- Holds one wire in a plug-in terminal block and carries 8 A from it; 2.4 million a year.
- Datum: screw axis, at the part's underside.
- It slides into a plastic pocket, 3.84 mm wide and 6.04 mm high at the narrowest, corners about R0.4. A step stops it 2.85 mm behind the axis. The pocket must keep it from turning under 0.4 N·m.
- An M2.5 × 0.45 screw comes from above and presses down with about 900 N.
- Between screw tip and wire lies a loose steel leaf, 0.1 mm thick and 2.5 mm wide.
- The wire enters from the front, stripped 5 mm; a 2.7 mm round gauge must pass under the leaf.
- A bronze strip, 3.3 mm wide and 4.7 mm long, is soldered flat on top and takes the current.

The 900 N should close on itself inside this part, so I make it a tube: the screw pushes the wire onto the floor, and the side walls pull the roof back.

Free-cutting steel SAE 1144 taps well and comes as cold-drawn bar with a yield of about 690 MPa. The bar is 3.8 × 6 mm with 0.4 mm corners and fills the pocket, which stops it turning. Pieces are sawn 4.7 mm long, drilled, broached, tapped, tumbled and nickel plated, which also guards the steel against rust.

The mouth is 2.75 × 2.85 mm: gauge plus leaf is 2.8 mm high, leaving 0.05 mm. That leaves side walls of 0.525 mm, with a mean tension of 900 / (2 × 0.525 × 4.7) = 182 MPa. The floor bends between them, so it gets 1.25 mm. The roof gets the remaining 1.9 mm, which is 4.2 pitches of thread. Bending at the corners adds to the wall stress, so permanent set at full torque is to be tested.

The floor decides the material. With a solid wire along its middle it sees 900 × 2.75 / 4 = 619 N·mm on a section of 4.7 × 1.25² / 6 = 1.22 mm³, which is 506 MPa. The steel's yield is 1.36 times that; half-hard brass C360 yields at about 310 MPa, and its floor would sag. In brass the floor would need 1.6 mm just to come down to yield, which would leave the roof only 1.55 mm for the thread. Brass conducts better, but at 8 A the steel walls turn only about 0.01 W into heat.

The model, in CadQuery:

```python
"""Clamp body. Origin: on the screw's axis, at the underside."""

import cadquery as cq

screw_y = -7.25
body_w, body_h, body_r = 3.8, 6, 0.4  # cold-drawn bar, steel SAE 1144
body_l = 4.7
body_y = -9.1
mouth_w, mouth_h, mouth_r = 2.75, 2.85, 0.2  # with the leaf in it, passes the 2.7 mm gauge B3 of IEC 60947-1 for 4 mm2
body_floor = 1.25  # bends under the screw's 900 N: 506 MPa, so steel and not brass
thread_d = 2.5

front = cq.Workplane("XZ", origin=(0, body_y - screw_y, 0))

mouth = (
    front.center(0, body_floor + mouth_h / 2)
    .rect(mouth_w, mouth_h)
    .extrude(-body_l)
    .edges("|Y")
    .fillet(mouth_r)
)

body = (
    front.center(0, body_h / 2)
    .rect(body_w, body_h)
    .extrude(-body_l)
    .edges("|Y")
    .fillet(body_r)
    .cut(mouth)
    .faces(">Z")
    .workplane(origin=(0, 0, body_h))
    .hole(thread_d, body_h - body_floor - mouth_h / 2)
)

result = body
```
